Job: one side wall of a robot's box-shaped torso, carrying the top plate with the neck servo. Two per robot, 3,000 a year. A leaning hand can put 50 N on one wall.

Datum: deck top, mid-depth; y to the back, z up, mm. All sheets are 2.8 to 3.2 thick.

- Deck: 3 thick, slots 19.2 x 3.2 at y = ±29. Wedges below it are 3 thick and 12.2 high at the wall's outer face, sloping 10°. The table is at z = -22.
- Front and back plates: inner faces at y = ±42, slots 30.2 high centred at z = 44. Keys 20 wide lock them from outside.
- Top plate: z = 68 to 71, with a tab 14 wide at y = -21.5. From y = -10.5 to 21.3 it overhangs the wall.
- Strap on the outside, 6 wide: 3 mm fasteners at y = ±13.5, z = 48.
- The neck turns above; stay below z = 79, and from y = 0 to 19 below z = 71, where its tail sweeps across the wall, lowest with thin sheet.

Hands need to get in low down, and a 7.6 x 2.5 lead plug higher up.

Deck, front, back and top plate all meet this wall square to it, so one flat profile can hold every joint. Laser-cut 3 mm birch plywood gives that profile in a single pass.

The body is 84 x 71 mm. Two tabs go down through the deck and 17 mm beyond, each with a wedge slot that starts 0.2 mm inside the deck so that thin sheet is drawn tight too. Front and rear tabs, 30 mm high, pass the end plates by 9 mm. Their key slots run from 2.8 to 6.5 mm from the shoulder: room for a plate and a key of the thickest sheet, with 5.5 mm of wood behind.

The top plate's tab needs a closed slot right at the wall's upper edge. A riser 22 mm wide and 5 mm high puts 4.9 mm of wood over it. Behind the riser the edge is cut down by 3.1 mm, as far as y = 25, for the overhang. That is level with the floor of the tab's slot, at z = 67.9. A cut of 3 mm would be 0.1 mm too little for a top plate of 3.2 mm: it would stop at z = 68, and the tab's slot ends at z = 71.1.

A 31 x 30 mm door admits fingers, and a 13 x 10 mm port, of which the strap leaves the upper 5.5 mm open, passes the plug.

CAD program (FreeCAD, mm):

```python
"""Torso side, lying flat: x is the brief's y, y is its z, and the thickness runs along z."""

import FreeCAD as App
import Part
from FreeCAD import Vector
from math import cos, radians, tan

T = 3
PLAY = 0.2
SLOT = T + PLAY
BITE = 0.08  # a wedge is this much higher than its slot at the tab's face; its taper takes up the scatter of the cut
DRAW = 0.2  # a wedge's or key's slot begins this far inside the plate that it locks, so that it bears on a thin sheet too
KEY_REACH = 6.5  # from a tab's shoulder to the far end of its slot: room for a plate and a key of the thickest sheet
KEY_SLOT = KEY_REACH - T + DRAW
KEY_AT = KEY_REACH - KEY_SLOT / 2
BRAD_HOLE = 3
POST_W, POST_H, POST_R = 19, 17, 3
WEDGE_R = 6.6
WEDGE_EYE = 6.5
WEDGE_TAPER = 10
TORSO_D = 84
TORSO_H = 71
LOCK_Z, LOCK_H, LOCK_OUT, LOCK_R = 44, 30, 9, 5
KEY_W = 20
DOOR_W, DOOR_H = 31, 30
ANCHOR_Y = 29  # tabs down through the deck
PORT_W, PORT_H, PORT_Z = 13, 10, 51.5
STRAP_Z = 48
STRAP_SPAN = 27
PAN_Y = -10.5
LOBE_NOTCH = 25
RISER_W, RISER_H = 22, 5
TOP_TAB_W = 14


def block(width, height, x, y):
    """A block as thick as the sheet, centred on x and standing on y."""
    return Part.makeBox(width, height, T, Vector(x - width / 2, y, 0))


def rounded(shape, radius, y=None):
    """The block with its upright edges rounded: all of them, or only those at y."""
    edges = [e for e in shape.Edges if e.BoundBox.ZLength > T / 2]
    if y is not None:
        edges = [e for e in edges if abs(e.CenterOfMass.y - y) < 0.001]
    return shape.makeFillet(radius, edges)


def both(x, y):
    return (-x, y), (x, y)


def wedge_height(radius, eye, taper, x=0):
    """Height of a wedge's sloping back at x; x = 0 is the face of the tab that it locks."""
    return radius + radius / cos(radians(taper)) + (x - eye) * tan(radians(taper))


WEDGE_SLOT = wedge_height(WEDGE_R, WEDGE_EYE, WEDGE_TAPER) - BITE
RISER_Y = PAN_Y - RISER_W / 2

reach = TORSO_D / 2 + T + LOCK_OUT

torso = block(TORSO_D, TORSO_H, 0, 0)
tabs = [
    rounded(block(2 * reach, LOCK_H, 0, LOCK_Z - LOCK_H / 2), LOCK_R),
    block(RISER_W, RISER_H, RISER_Y, TORSO_H),
]
for x, y in both(ANCHOR_Y, -T - POST_H):
    tabs.append(rounded(block(POST_W, T + POST_H, x, y), POST_R, y))
part = torso.multiFuse(tabs).removeSplitter()

cuts = [
    # level with the floor of the top tab's slot
    Part.makeBox(LOBE_NOTCH - PAN_Y, T + PLAY / 2, T, Vector(PAN_Y, TORSO_H - T - PLAY / 2, 0)),
    block(TOP_TAB_W + PLAY, SLOT, RISER_Y, TORSO_H - T / 2 - SLOT / 2),
    rounded(block(DOOR_W, DOOR_H, 0, 0), 2, DOOR_H),
    rounded(block(PORT_W, PORT_H, 0, PORT_Z - PORT_H / 2), 1),
]
for x, y in both(STRAP_SPAN / 2, STRAP_Z):
    cuts.append(Part.makeCylinder(BRAD_HOLE / 2, T, Vector(x, y, 0)))
for x, y in both(TORSO_D / 2 + KEY_AT, LOCK_Z):
    cuts.append(block(KEY_SLOT, KEY_W + PLAY, x, y - (KEY_W + PLAY) / 2))
for x, y in both(ANCHOR_Y, -T - WEDGE_SLOT):
    cuts.append(block(SLOT, WEDGE_SLOT + DRAW, x, y))

result = part.cut(cuts).removeSplitter()
Part.show(result)
```
